- Seals a UV-C lamp's foot where it passes a horizontal deck, and leads the lamp on to its socket when it is lowered blind from above.
- Datum: top face of the deck, 5 mm thick, with a 24 mm hole.
- The socket hangs below. Its 20 mm ceramic neck rises through the hole to 22 mm above datum. Its top has a recess 27 mm across and 2.5 mm deep round the neck.
- The lamp's cap, 20 mm across and 32 mm long, rests on the neck. Its four pins must stay dry.
- The bush must stay in place when the lamp is drawn upward.
- Strong UV-C, a warm lamp end, spilled liquid and disinfectant on the deck.
- 2,400 a year.

One piece has to seal twice, on the deck and on the lamp, and also act as a guide. Silicone stretches into the hole and stands up to heat and UV-C better than common rubbers, so I compression mould it.

The neck is 24.5 mm across in the 24 mm hole, which squeezes it. A 28 mm flange lies on the deck, and a 25.5 mm bead below holds the bush when a lamp is pulled. The bead is 2 mm high, so it fits the socket's recess, and its chamfer helps it through the hole.

Above the deck a cup rises 40 mm and surrounds the lowest 18 mm of the cap. Its bore of 20.5 mm clears ceramic and cap. Only a lip of 19.4 mm touches the cap, so the lamp still slides in by hand. Above the lip a 5 mm funnel opens to 24 mm and catches a lamp that comes down up to 2 mm off centre.

CAD program (build123d, mm):

```python
"""Lamp bush. Seals the deck, shrouds the socket, and leads the lamp's foot on to it through a funnel."""

from build123d import *

SKIN = 2
SHOULDER_TOP = 475
PLATE_T = 5
DRAIN_GAP = 3
DECK_TOP = SHOULDER_TOP - SKIN - DRAIN_GAP
LAMP_Z = 492
BUSH_D, BUSH_FLANGE, BUSH_FLANGE_T, BUSH_SQUEEZE, BUSH_BEAD, BUSH_BEAD_T = 24, 28, 2, 0.5, 25.5, 2
CUP_D, CUP_BORE, CUP_DEPTH, CUP_LIP, CUP_FUNNEL = 26, 20.5, 18, 19.4, 5  # takes the lower cap, and seals on it with a lip
CUP_H = LAMP_Z + CUP_DEPTH - DECK_TOP


def up(z):
    return Pos(0, 0, z)


ON = (Align.CENTER, Align.CENTER, Align.MIN)
UNDER = (Align.CENTER, Align.CENTER, Align.MAX)

throat = CUP_H - CUP_FUNNEL
with BuildPart() as bush:
    Cylinder(CUP_D / 2, CUP_H, align=ON)
    Cylinder(BUSH_FLANGE / 2, BUSH_FLANGE_T, align=ON)
    Cylinder((BUSH_D + BUSH_SQUEEZE) / 2, PLATE_T, align=UNDER)
    with Locations(up(-PLATE_T)):
        Cylinder(BUSH_BEAD / 2, BUSH_BEAD_T, align=UNDER)  # stays behind the plate when a lamp is drawn
    chamfer(bush.edges().sort_by(Axis.Z)[0], 1.2)
    with BuildSketch(Plane.XZ):
        Polygon((0, -2 * PLATE_T), (CUP_BORE / 2, -2 * PLATE_T), (CUP_BORE / 2, throat - 2), (CUP_LIP / 2, throat - 0.5), (CUP_LIP / 2, throat),
                (CUP_D / 2 - 1, CUP_H), (0, CUP_H), align=None)
    revolve(axis=Axis.Z, mode=Mode.SUBTRACT)

result = bush.part
```
